In a clean-room machine, a powered roller running at 240 rpm turns 25 upright silicon wafers by their rims; we need 20 a year of the shaft inside its urethane sleeve, which is 124 mm long with an 8.05 mm bore. Measured along the axis from the sleeve's middle, a 5 × 11 × 5 mm ball bearing sits at 67 to 72 mm on each side, pushed in from outside, with an inner ring 7 mm across and a 9 mm hole through the housing just inboard; on one side a belt pulley of 5 mm bore fills 91 to 106 mm, its M3 set screw at 103 mm, and a wall stands at 110 mm. The belt brings 0.03 N m, the wafers weigh 6.7 N, a jam can put the lifting cylinder's 100 N on the sleeve, and the air must stay at ISO class 5.

Everything goes on from the ends, so the diameters only step down outward: 8 mm under the sleeve, 6.5 mm collars, then 5 mm. The collars end 67 mm from the middle and stop the bearings. At 6.5 mm they touch only the 7 mm inner rings and clear the housing's 9 mm holes.

The bearing seats are 5.005 mm, a light press. The tail to the pulley is 4.98 mm, so that bearing slides freely along it and is pressed only over its seat. A flat 8 mm long, open at the shaft's end, takes the set screw; the screw's burr stays below the pulley's bore.

With 100 N at mid-span and bearings 69.5 mm either side, bending is 50 × 69.5 / 50.3 mm³ = 69 MPa, well within 303 stainless. That steel turns easily and needs no plating that could flake near wafers. Ground 8 mm bar is turned only at its ends, so the sleeve's seat stays as ground. The shaft is then passivated.

The model, in CadQuery:

```python
"""Roller shaft."""

import cadquery as cq

SLIP = 0.02
LEAD_IN = 0.5
BEARING_FIT = 0.005
SHAFT_FLAT = 0.5
PULLEY_HUB = 6
ROLLER_CORE = 8
ROLLER_L = 124
ROLLER_BEARING = (5, 11, 5)
CRADLE_ENDS = (64, 72)
STAND_FACE = -108
ROLLER_ENDS, ROLLER_COLLAR, ROLLER_SHOULDER = (STAND_FACE + 2, CRADLE_ENDS[1] + 1), 6.5, CRADLE_ENDS[1] - ROLLER_BEARING[2]


def span(extent):
    return extent[1] - extent[0]


def mid(extent):
    return (extent[0] + extent[1]) / 2


def shaft_flat(d, zs):
    """The flat for a set screw, on a shaft along z."""
    return cq.Workplane("XY", origin=(d - SHAFT_FLAT, 0, mid(zs))).box(d, d, span(zs))


bore = ROLLER_BEARING[0]
shaft = cq.Workplane("XY", origin=(0, 0, ROLLER_ENDS[0])).circle((bore - SLIP) / 2).extrude(span(ROLLER_ENDS))
for d, reach in ((bore + BEARING_FIT, ROLLER_ENDS[1]), (ROLLER_COLLAR, ROLLER_SHOULDER), (ROLLER_CORE, ROLLER_L / 2)):
    shaft = shaft.union(cq.Workplane("XY").circle(d / 2).extrude(reach, both=True))

result = (
    shaft.faces("<Z or >Z").edges().chamfer(LEAD_IN)
    .cut(shaft_flat(bore, (ROLLER_ENDS[0], ROLLER_ENDS[0] + PULLEY_HUB + 2)))
)
```
